This link turns on a robot's base and carries its upper arm. Datum: turning axis Z at the lower gear's output face; X rearward.

- Lower gear: 85 mm face, sixteen M4 on 77 mm. A cap with a 66 mm spigot is screwed through from above.
- Arm pivot: along Y, at Z = 165. The arm's hub is 116 wide, 83 in radius, and swings ±120°. At 102 mm from the pivot the upright arm reaches 66 forward and 70 rearward of its middle line; from there it widens, to 166 at 154 mm.
- Arm gear: output face at Y = 60, sixteen M4 on 77 mm, cap spigot 66 mm, fitted from outside.
- Opposite bearing pivot: 53 mm spigot, flange seat at Y = -66, four M4 on 64 mm.
- A 20 mm stop pin, 39.4 forward of and 30.8 above the pivot. Its flange seats at Y = -70, with two M6 34 mm apart.
- Covers seat at Y = ±74, each with three M4.
- A sheet lid closes the roof, with four M3. A lifting bracket fits each flank at Y = ±88, with two M4 18 mm apart. One M4 takes the earth wire, one M3 the harness's strap.
- The base's stop stands at the rear, centred at 106 mm radius, 18 mm wide over its buffers, with its top at Z = -1. Met at 104 mm radius, it must end the turn just beyond 170° each way.
- Peak torque: 217 N m at the pivot, 178 N m about Z.
- A harness passes up through the link.
- Indoors; 1,200 a year.

The arm is held from both sides, so the link is a fork: a round foot and two cheeks 122 mm apart, which leaves 3 mm beside the hub. It is hollow for the harness. At 1,200 a year that makes it a cored sand casting in A356 with 6 mm walls, machined only at its seats.

The foot takes the arm's full tilting moment. At 217 N m the most loaded of sixteen screws pulls 4 x 217 / (16 x 0.077) = 704 N. The floor under the cap is 14 mm thick there and thins to 8 mm outward.

A 90 mm opening in the roof between the cheeks lets cap and driver reach those screws. The roof falls 9° to the front and 31° to the rear, to clear the swinging arm.

At the arm gear the cheek is machined to 6 mm and clamped between gear and cap. A boss lengthens the stop pin's seat. A lug in front holds an M10 bolt, whose head meets the base's stop.

CAD program (CadQuery, mm):

```python
"""Shoulder. Here z = 0 is the underside of the robot's base, 180 below the brief's datum."""

import math
import cadquery as cq

J2_HEIGHT = 345
J1_SEAM = 180
J2_RANGE = (-120, 120)
GAUGE = 5  # at zero, a pin of this size passes through cheek and arm, and a key lies in the notches of foot and base
DRAFT = 0.03
STOCK = 1.5
LEAD_IN = 0.5
PIN_LEAD_IN = 0.3
PITCH = {2: 0.4, 2.5: 0.45, 3: 0.5, 4: 0.7, 5: 0.8, 6: 1, 8: 1.25, 10: 1.5}
CLEARANCE = {2: 2.4, 2.5: 2.9, 3: 3.4, 4: 4.5, 5: 5.5, 6: 6.6, 8: 9, 10: 11}
SEAL_SLOPE = 76  # the lead-in for an O-ring, from the face
UP = cq.Location((0, 0, 0))
DOWN = cq.Location((0, 0, 0), (180, 0, 0))
FAR = cq.Location((0, 0, 0), (-90, 0, 0))
NEAR = cq.Location((0, 0, 0), (90, 0, 0))
SIDES = ((1, FAR), (-1, NEAR))
SHOULDER_ROWS = ((178, -95, 95, -69.5, 69.5, 69.5, 95, 25), (204, -94, 97, -69, 72, 69.5, 95, 25), (235, -83, 101, -56, 74, 74, 95, 20),
                 (266, -68, 97, -47, 69, 79, 95, 14), (302, -80, 98, -54, 66, 80, 95, 11), (J2_HEIGHT, -98, 98, -64, 64, 81, 95, 9))
SHOULDER_WALL = 6
COVER_FLOOR, COVER_AT, COVER_WINDOW = 74, (2, 374), (156, 150, 44)
COVER_SCREW, COVER_SCREWS_AT = 4, ((0, 404), (-56, 330), (56, 330))
GEAR_SPLINE, GEAR_LENGTH, GEAR_PILOT, GEAR_WALL = 85, 34, 66, 6
OUT_CIRCLE, OUT_SCREWS, OUT_SCREW = 77, 16, 4
J1_WALL = 14  # the shoulder's floor takes the tilting moment of the whole arm
PIVOT_BORE, PIVOT_CIRCLE, PIVOT_SCREW, PIVOT_SEAT = 50, 64, 4, 66
STOP_PIN, STOP_BOSS, STOP_RADIUS, STOP_ANGLE, STOP_SIDE = 20, 4, 50, 142, 60
STOP_FLANGE, STOP_SCREW, STOP_APART = (50, 21), 6, 34
COLUMN_TOP = 188
J1_STOP_RADIUS = 104
CHEEK, ROOF_OPENING, RIDGE, ROOF_SLOPES = 61, 90, (14, 246), (9, 31)  # the roof between the cheeks falls to the front and the rear, clear of the arm
FLARE = (92, 156, 12)  # along the arm when it lies right back, the cheeks open from here to there by so much
LID_SCREWS = (38, 45)
LUG = (26, 26, 10)  # across, high, beyond the bolt
OVAL, OVAL_AT, OVAL_FLOOR, OVAL_SCREWS = (40, 21), (13, 205), 88, (-9, 9)
SHOULDER_FLOOR = ((52, J1_WALL + STOCK), (95, 8))  # radius and thickness
SHOULDER_EARTH = cq.Location((-44, -72, 319)) * NEAR
SHOULDER_STRAP = cq.Location((-30, -72, 311)) * NEAR


def section(z, x0, x1, c0, c1, cy, h, r):
    """Half of a link's outline at z, on the +y side, as two quarters of three curves each: rim, rounded crease, crowned side."""
    top, quarters = cq.Vector((c0 + c1) / 2, h, z), []
    for x, c in ((x0, c0), (x1, c1)):
        way, rise, crease = math.copysign(1, c - top.x), (cy - 0.73 * r) / 2, cq.Vector(c, cy, z)
        rim, side = cq.Vector(x - way * rise * DRAFT, rise, z), cq.Vector((top.x + c - way * 0.73 * r) / 2, h, z)
        a, b = (crease + (p - crease).normalized() * r for p in (rim, side))
        quarters.append([(cq.Vector(x, 0, z), rim, a), (a, crease, b), (b, side, top)])
    return quarters


def curves(quarter):
    return [cq.Edge.makeBezier([cq.Vector(p.x, side * p.y, p.z) for p in poles]) for side in (1, -1) for poles in quarter]


def even(rows, level):
    """Rows at even steps, on curves that pass through the given ones without overshoot; they run level at the ends named."""
    rates = [[(v - u) / (b[0] - a[0]) for u, v in zip(a[1:], b[1:])] for a, b in zip(rows, rows[1:])]
    slopes = [rates[0], *([2 * p * q / (p + q) if p * q > 0 else 0 for p, q in zip(a, b)] for a, b in zip(rates, rates[1:])), rates[-1]]
    for end in level:
        slopes[end] = [0] * 7
    out, count = [], round((rows[-1][0] - rows[0][0]) / 16)
    for i in range(count + 1):
        z = rows[0][0] + (rows[-1][0] - rows[0][0]) * i / count
        k = min(sum(row[0] <= z for row in rows) - 1, len(rows) - 2)
        step = rows[k + 1][0] - rows[k][0]
        t = (z - rows[k][0]) / step
        out.append((z, *((1 + 2 * t) * (1 - t) ** 2 * a + t * (1 - t) ** 2 * step * p + t * t * (3 - 2 * t) * b + t * t * (t - 1) * step * q
                         for a, b, p, q in zip(rows[k][1:], rows[k + 1][1:], slopes[k], slopes[k + 1]))))
    return out


def limb(wall=0):
    """The skin, lofted along z through its rows and revolved round the joint at its top; or the room one wall inside it."""
    rows = [(z, x0 + wall, x1 - wall, c0 + 0.85 * wall, c1 - 0.85 * wall, cy - 0.9 * wall, h - wall, r - 0.3 * wall)
            for z, x0, x1, c0, c1, cy, h, r in SHOULDER_ROWS]
    sections = [section(*row) for row in even(rows, (-1,))]
    loft = cq.Solid.makeLoft([cq.Wire.assembleEdges(curves(front) + curves(rear)) for front, rear in sections])
    rear = sections[-1][1]
    start = rear[2][2]
    end = cq.Vector(start.x, -start.y, start.z)
    half = cq.Wire.assembleEdges(curves(rear) + [cq.Edge.makeLine(start, end)])
    barrel = cq.Solid.revolve(cq.Face.makeFromWires(half), 180.0, start, end)
    faces = sorted(loft.Faces(), key=lambda f: f.Center().z)[:-1]
    faces += [f for f in barrel.Faces() if f.geomType() != "PLANE"]
    return cq.Workplane(obj=cq.Solid.makeSolid(cq.Shell.makeShell(faces)).fix())


def placed(tool, places):
    """A copy of the tool at each place."""
    return cq.Workplane("XY").newObject([tool.val().moved(place) for place in places])


def level(z, turn=UP):
    return cq.Location((0, 0, z)) * turn


def spin(angle):
    return cq.Location((0, 0, 0), (0, 0, angle))


def bolt_circle(place, d, count, first=None):
    """Places on a circle round the place's axis; unless the first angle is given, they straddle its x axis."""
    first = 180 / count if first is None else first
    return [place * spin(first + 360 * k / count) * cq.Location((d / 2, 0, 0)) for k in range(count)]


def spots(place, points):
    return [place * cq.Location((u, v, 0)) for u, v in points]


def rod(d, z0, z1, *places):
    return placed(cq.Workplane("XY", origin=(0, 0, z0)).circle(d / 2).extrude(z1 - z0), places)


def pad(width, length, corner, z0, z1, *places):
    base = cq.Workplane("XY", origin=(0, 0, z0))
    if 2 * corner == length:
        tool = base.slot2D(width, length).extrude(z1 - z0)
    else:
        tool = base.box(width, length, z1 - z0, centered=(True, True, False)).edges("|Z").fillet(corner)
    return placed(tool, places)


def spun(points, *places):
    """A profile (r, z), revolved about z."""
    return placed(cq.Workplane("XZ").polyline(points).close().revolve(360, (0, 0, 0), (0, 1, 0)), places)


def drilled(d, depth, *places):
    """A hole right through a wall so thick, plain or threaded."""
    return rod(d, -depth - 0.5, 0.5, *places)


def tapped(m, depth, *places):
    """A blind thread, with the drilled hole under it."""
    d, deep = round(m - PITCH[m] + 0.01, 1), depth + 2 * PITCH[m]
    return spun([(0, 0.5), (m / 2, 0.5), (m / 2, -depth), (d / 2, -depth), (d / 2, -deep),
                 (0, -deep - d / 2 * math.tan(math.radians(20)))], *places)


def bored(d, depth, lead, *places):
    """An H7 seat with a lead-in."""
    return spun([(0, 0), (d / 2 + lead, 0), (d / 2, -lead), (d / 2, -depth), (0, -depth)], *places)


def back_faced(d, depth, place):
    """A face so deep behind the place, cut from behind through a hole."""
    return rod(d, -depth - STOCK - 0.5, -depth, place)


def back_lead_in(d, depth, place):
    """The slope that an O-ring rides up, at the far end of a bore so deep."""
    height = 2 * LEAD_IN * math.tan(math.radians(SEAL_SLOPE))
    return spun([(0, -depth), (d / 2 + LEAD_IN, -depth), (d / 2 - LEAD_IN, height - depth), (0, height - depth)], place)


def stop_outline(margin):
    length, width = STOP_FLANGE
    return length + 2 * margin, width + 2 * margin, width / 2 + margin


ROOF = [cq.Location((RIDGE[0], 0, RIDGE[1]), (0, side * slope, 0)) for side, slope in zip((-1, 1), ROOF_SLOPES)]
LID_PLACES = [place for side, slope in zip((-1, 1), ROOF)
              for place in spots(slope, [(side * LID_SCREWS[0], y) for y in (-LID_SCREWS[1], LID_SCREWS[1])])]
SHOULDER_FOOT = level(J1_SEAM, DOWN)
LUG_PLACE = cq.Location((-J1_STOP_RADIUS, 0, J1_SEAM)) * DOWN
OVAL_PLACES = [cq.Location((OVAL_AT[0], side * OVAL_FLOOR, OVAL_AT[1])) * turn for side, turn in SIDES]
COVER_PLACES = [cq.Location((COVER_AT[0], side * COVER_FLOOR, COVER_AT[1])) * turn for side, turn in SIDES]
COVER_SCREW_PLACES = [cq.Location((x, side * COVER_FLOOR, z)) * turn for side, turn in SIDES for x, z in COVER_SCREWS_AT]
J2_BRIM = CHEEK - 1 - GEAR_LENGTH
OUTPUT_PLACE = cq.Location((0, J2_BRIM + GEAR_LENGTH + GEAR_WALL, J2_HEIGHT)) * FAR
PIVOT_PLACE = cq.Location((0, -PIVOT_SEAT, J2_HEIGHT)) * NEAR
PIVOT_SPIGOT = PIVOT_BORE + 3
STOP_PLACE = PIVOT_PLACE * spin(STOP_ANGLE) * cq.Location((STOP_RADIUS, 0, STOP_BOSS)) * spin(90)


def shoulder_outside():
    width, length, corner = COVER_WINDOW
    lug = pad(4 * LUG[2], LUG[0], 8, -2, LUG[1], cq.Location((-J1_STOP_RADIUS + LUG[2], 0, J1_SEAM)))
    return (
        limb()
        # both covers come off the skin, and stock is left on their seats
        .cut(pad(width - 2 * STOCK, length - 2 * STOCK, corner - STOCK, STOCK, 50, *COVER_PLACES))
        .union(lug.faces(">Z").edges().fillet(6))
    )


def shoulder_gap(below=0):
    """The side outline of the room between the cheeks."""
    front, rear = (slope * level(-below) for slope in ROOF)
    shift = -below * math.tan(math.radians(sum(ROOF_SLOPES) / 2))
    eave, ridge, foot = ((slope * cq.Location((x, 0, 0))).toTuple()[0] for slope, x in ((front, -72), (front, shift), (rear, 140)))
    return [(-125, eave[2] - 32), (eave[0], eave[2]), (ridge[0], ridge[2]), (foot[0], foot[2]), (foot[0], 465), (-125, 465)]


def between_cheeks(half, below=0):
    start, end, wider = FLARE
    flank = [(half, -400), (half, start), (half + wider, end), (half + wider, 400)]
    flared = cq.Workplane("YZ", origin=(-400, 0, 0)).polyline(flank + [(-y, z) for y, z in flank[::-1]]).close().extrude(800)
    return (
        cq.Workplane("XZ", origin=(0, 2 * half, 0))
        .polyline(shoulder_gap(below)).close().extrude(4 * half)
        .edges("|Y").fillet(5)
        .intersect(placed(flared, [cq.Location((0, 0, J2_HEIGHT), (0, -J2_RANGE[0], 0))]))
    )


def shoulder_cores():
    lining, ((hub, thick), (rim, thin)) = PIVOT_SEAT + STOCK, SHOULDER_FLOOR
    room = (
        limb(SHOULDER_WALL)
        .cut(spun([(0, 0), (120, 0), (120, J1_SEAM + thin), (rim, J1_SEAM + thin), (hub, J1_SEAM + thick), (0, J1_SEAM + thick)], UP))
        .cut(between_cheeks(lining, SHOULDER_WALL))
        .cut(rod(11, -10, STOCK, *COVER_SCREW_PLACES))
        .cut(pad(*stop_outline(4.2), -STOP_BOSS, STOCK, STOP_PLACE * cq.Location((0, -4, 0))))
        .cut(rod(10, -8, 0, SHOULDER_STRAP, SHOULDER_EARTH * level(STOCK)))
        .cut(pad(OVAL[0] + 8, OVAL[1] + 8, 12, -8, 10, *OVAL_PLACES))
        .union(rod(GEAR_PILOT - 4, J1_SEAM - 25, J1_SEAM + 18, UP))
        .union(rod(ROOF_OPENING, J1_SEAM + 20, RIDGE[1] + 2, UP))
        .union(rod(GEAR_PILOT - 4, CHEEK - 6, lining + 2, level(J2_HEIGHT, FAR)))
        .union(rod(PIVOT_SPIGOT - 4, CHEEK - 6, lining + 2, level(J2_HEIGHT, NEAR)))
    )
    gap = (
        between_cheeks(CHEEK)
        .cut(pad(*stop_outline(4), STOP_SIDE - PIVOT_SEAT - STOP_BOSS, 0, STOP_PLACE))
        .cut(rod(GEAR_SPLINE + 3, CHEEK - 1 - STOCK, CHEEK, level(J2_HEIGHT, FAR)))
    )
    return room, gap


def shoulder_faces():
    notch = spin(90) * cq.Location((COLUMN_TOP / 2, 0, 0)) * SHOULDER_FOOT * cq.Location((2, 0, -4))
    return (
        rod(232, 0, 4.5, SHOULDER_FOOT)  # foot
        .add(back_faced(GEAR_SPLINE + 4, J1_WALL, SHOULDER_FOOT))  # seat of the J1 cap
        .add(pad(10, GAUGE, 2.25, 0, 4.5, notch))  # gauge notch
        .add(rod(13, 0, 2, SHOULDER_EARTH))  # seat of the earth lug
        .add(pad(*COVER_WINDOW, 0, 22, *COVER_PLACES))  # seats of the covers
        .add(rod(GEAR_SPLINE + 4, 0, 2, OUTPUT_PLACE))  # seat of the output cap
        .add(back_faced(GEAR_SPLINE + 6, GEAR_WALL, OUTPUT_PLACE))  # face for the gear's output
        .add(rod(PIVOT_CIRCLE + 2 * PIVOT_SCREW + 4, 0, 2, PIVOT_PLACE))  # seat of the pivot
        .add(pad(*stop_outline(1), 0, 5, STOP_PLACE))  # seat of the stop pin's flange
        .add(pad(*OVAL, OVAL[1] / 2, 0, 8, *OVAL_PLACES))  # oval recesses
    )


def shoulder_bores():
    return (
        bored(GEAR_PILOT, J1_WALL + 2, LEAD_IN, SHOULDER_FOOT)  # pilot of the J1 cap
        .add(bored(GEAR_PILOT, GEAR_WALL + 2, LEAD_IN, OUTPUT_PLACE))  # pilot of the output cap
        .add(bored(PIVOT_SPIGOT, PIVOT_SEAT - CHEEK + 1.5, LEAD_IN, PIVOT_PLACE))  # pilot of the pivot
    )


def shoulder_holes():
    stop_depth = PIVOT_SEAT + STOP_BOSS - STOP_SIDE
    # the gauge pin lies across the pivot from the stop pin
    gauge = PIVOT_PLACE * level(STOCK) * spin(STOP_ANGLE + 180 - sum(J2_RANGE) / 2) * cq.Location((STOP_RADIUS - 4, 0, 0))
    return (
        back_lead_in(GEAR_PILOT, J1_WALL, SHOULDER_FOOT)  # pilot of the J1 cap
        .add(drilled(CLEARANCE[OUT_SCREW], J1_WALL, *bolt_circle(SHOULDER_FOOT, OUT_CIRCLE, OUT_SCREWS)))  # J1 output screws
        .add(tapped(10, 18.5, LUG_PLACE))  # J1 stop bolt
        .add(tapped(3, 7.5, SHOULDER_STRAP))  # cable strap
        .add(tapped(4, 7.6, SHOULDER_EARTH))  # earth screw
        .add(drilled(3, SHOULDER_WALL, *LID_PLACES))  # lid screws
        .add(tapped(COVER_SCREW, 7.5, *COVER_SCREW_PLACES))  # cover screws
        .add(drilled(CLEARANCE[OUT_SCREW], GEAR_WALL, *bolt_circle(OUTPUT_PLACE, OUT_CIRCLE, OUT_SCREWS)))  # output screws
        .add(drilled(PIVOT_SCREW, PIVOT_SEAT - CHEEK, *bolt_circle(PIVOT_PLACE, PIVOT_CIRCLE, 4)))  # pivot screws
        .add(bored(STOP_PIN, stop_depth + 0.5, PIN_LEAD_IN, STOP_PLACE))  # stop pin
        .add(drilled(STOP_SCREW, stop_depth, *bolt_circle(STOP_PLACE, STOP_APART, 2, 0)))  # stop pin screws
        .add(bored(GAUGE, PIVOT_SEAT + STOCK - CHEEK + 0.5, PIN_LEAD_IN, gauge))  # gauge pin
        .add(drilled(4, 8, *(spot for place in OVAL_PLACES for spot in spots(place, [(u, 0) for u in OVAL_SCREWS]))))  # lifting bracket screws
    )


outside = shoulder_outside()
room, gap = shoulder_cores()

# faces, then bores, then holes
result = outside.cut(room).cut(gap).cut(shoulder_faces()).cut(shoulder_bores()).cut(shoulder_holes())
```
